Three planet pins, 6 mm in diameter, stand at 120 degrees on a radius of 19.2 mm, and their free ends need holding. This part does that. It rests on three posts of the planet carrier, which is 50 mm across, and turns with it. From the posts' ends there is 4 mm of room along the axis.

On the planets' side, thrust washers of 12 mm run round the pins and bear on it. A sun gear, 20.8 mm across, must pass through its middle at assembly. Each pin is loaded with up to 120 N sideways. If the pins don't stand parallel, the planets share the load badly. Every drive has two of these, so 400 are made a year; they run in grease.

The part is a flat ring, 50 mm across and 3 mm thick, turned and parted off a bar of 42CrMo4. It matches the carrier's outside and stays within the 4 mm of room.

The 26 mm hole passes the 20.8 mm sun with 2.6 mm to spare all round. It can't grow, because the thrust washers reach in to 19.2 − 6 = 13.2 mm from the axis and need a face to run on.

The pin holes are 5.975 mm, a press fit on the pins, which alone hold the plate. A 90 degree countersink on the planets' side leads the three pins in together. Outside each hole 2.8 mm of steel remains, and a little less at the countersink.

For parallel pins, the reamer goes once more through plate and carrier, clamped together. The two are marked and stay a pair.

CAD program (build123d, mm):

```python
"""Carrier plate."""

import math
from build123d import *

EDGE = 0.5
PLANET_M = 0.8
SUN_Z = 24
PLANET_Z = 24
PLANETS = 3
PLANET_R = PLANET_M * (SUN_Z + PLANET_Z) / 2
CARRIER_D = 50
CARRIER_PLATE_T = 3
CARRIER_PLATE_HOLE = 26
PIN_D = 6
PIN_HOLE = 5.975
CARRIER_PLATE_OUTSIDE = [(CARRIER_D, 0, CARRIER_PLATE_T, 0.3, 0.3)]
CARRIER_PLATE_INSIDE = [(CARRIER_PLATE_HOLE, 0, CARRIER_PLATE_T, 0.3, 0.3)]


def polar(r, angle):
    return r * math.cos(math.radians(angle)), r * math.sin(math.radians(angle))


def circle_of(pcd, count, start=0):
    return [polar(pcd / 2, start + 360 * k / count) for k in range(count)]


def contour(steps, inside=False):
    """The corners (r, z) of a turned outside or bore, with a chamfer on each edge that stands out."""
    side, points = -1 if inside else 1, []
    for k, (d, z0, z1, *chamfers) in enumerate(steps):
        rises = [side * (d - steps[n][0]) / 2 if 0 <= n < len(steps) else math.inf for n in (k - 1, k + 1)]
        c0, c1 = (max(min(c, rise), 0) for c, rise in zip(chamfers or (EDGE, EDGE), rises))
        for point in (d / 2 - side * c0, z0), (d / 2, z0 + c0), (d / 2, z1 - c1), (d / 2 - side * c1, z1):
            if not points or math.dist(point, points[-1]) > 1e-6:
                points.append(point)
    return points


def bore_contour(outside, inside):
    """The same for the bore of a piece; where it is solid, the contour runs along the axis."""
    z0, z1 = outside[0][1], outside[-1][2]
    if not inside:
        return [(0, z0), (0, z1)]
    before = [(0, z0, inside[0][1], 0, 0)] if inside[0][1] > z0 else []
    after = [(0, inside[-1][2], z1, 0, 0)] if inside[-1][2] < z1 else []
    return contour([*before, *inside, *after], inside=True)


def half_section(outside, inside=(), grooves=(), bore_grooves=()):
    with BuildSketch(Plane.XZ, mode=Mode.PRIVATE) as section:
        with BuildLine():
            Polyline(*contour(outside), *reversed(bore_contour(outside, inside)), close=True)
        make_face()
        for floor, z, width in grooves:
            with Locations((floor / 2, z)):
                Rectangle(10, width, align=(Align.MIN, Align.MIN), mode=Mode.SUBTRACT)
        for floor, z, width in bore_grooves:
            with Locations((0, z)):
                Rectangle(floor / 2, width, align=(Align.MIN, Align.MIN), mode=Mode.SUBTRACT)
    return section.sketch


PINS_AT = circle_of(2 * PLANET_R, PLANETS)
PIN_MOUTH = PIN_D + 0.6


def from_below(points, z):
    return [Location((x, y, z), (180, 0, 0)) for x, y in points]


with BuildPart() as plate:
    revolve(half_section(CARRIER_PLATE_OUTSIDE, CARRIER_PLATE_INSIDE), Axis.Z)
    with Locations(*from_below(PINS_AT, 0)):
        CounterSinkHole(PIN_HOLE / 2, PIN_MOUTH / 2, CARRIER_PLATE_T, 90)

result = plate.part
```
